A tray of acoustic foam hangs inside the rear hatch of a fume extractor, and this bracket joins the two. The tray weighs about 0.5 kg filled, and an exhaust jet presses it toward the hatch with 4 N.

Take the hatch's inner face as zero depth, and the midpoint between its two M4 screws as centre. The screws stand 24 mm above and below it and are driven from outside. The tray's flat back reaches 48.5 mm to the left, 97.5 mm to the right and 90 mm up and down.

To fit the hatch, the tray goes in through a window and then slides 66.5 mm to the right behind the wall, with the hatch held 3 mm off its seat. Screw tips there reach 8 mm inward from the hatch's seated face, and the tray must pass them. Keep it otherwise close to the hatch. The window leaves 35 mm to the right of centre. We build 600 a year.

What sets the height is the slide past the screw tips. At 12 mm overall, the tray passes them by 12 - 8 - 3 = 1 mm, and by 4 mm once the hatch is seated.

The bracket is a hat section of 1.2 mm DC01, laser cut, folded four times and powder coated with the tray. Its crown, 30 mm wide, lies on the hatch. Two 15 mm flanges lie on the tray's back and are welded there. They spread the support over 60 mm, and stay inside the window's 35 mm to the right. The length of 72 mm leaves 12 mm beyond each screw.

The crown has two 5.4 mm holes for M4 clinch nuts. The nuts sit inside the hat, under the tray, where a loose nut would be awkward to hold; pressed in before welding, they let the screws be driven from outside alone.

CAD program (CadQuery, mm):

```python
"""Tray foot. A hat section; its crown lies on the hatch, z = 0."""

import cadquery as cq

CLINCH = {3: (4.2, 6.3, 1.5), 4: (5.4, 7.9, 2)}  # shank, body, height
CASE_T = 1.2
FOOT_SCREWS = (-24, 24)
TRAY_LIFT = 12
FOOT_L, FOOT_W, FOOT_FLANGE = 72, 30, 15


def at_bend(edge):
    return abs(edge.Center().x) < FOOT_W / 2 + CASE_T


half = [
    (FOOT_W / 2, 0),
    (FOOT_W / 2, TRAY_LIFT - CASE_T),
    (FOOT_W / 2 + FOOT_FLANGE, TRAY_LIFT - CASE_T),
    (FOOT_W / 2 + FOOT_FLANGE, TRAY_LIFT),
    (FOOT_W / 2 - CASE_T, TRAY_LIFT),
    (FOOT_W / 2 - CASE_T, CASE_T),
]
foot = (
    cq.Workplane("XZ")
    .polyline([*half, *((-u, v) for u, v in half[::-1])])
    .close()
    .extrude(FOOT_L / 2, both=True)
)

# inside of the bends, then outside
foot = foot.edges("|Y exc (<Z or >Z)").filter(at_bend).fillet(CASE_T)
foot = foot.edges("|Y and (<Z or >Z)").filter(at_bend).fillet(2 * CASE_T)

foot = (
    foot.faces("<Z")
    .workplane(origin=(0, 0, 0))
    .pushPoints([(0, z) for z in FOOT_SCREWS])
    .hole(CLINCH[4][0])
)

result = foot
```
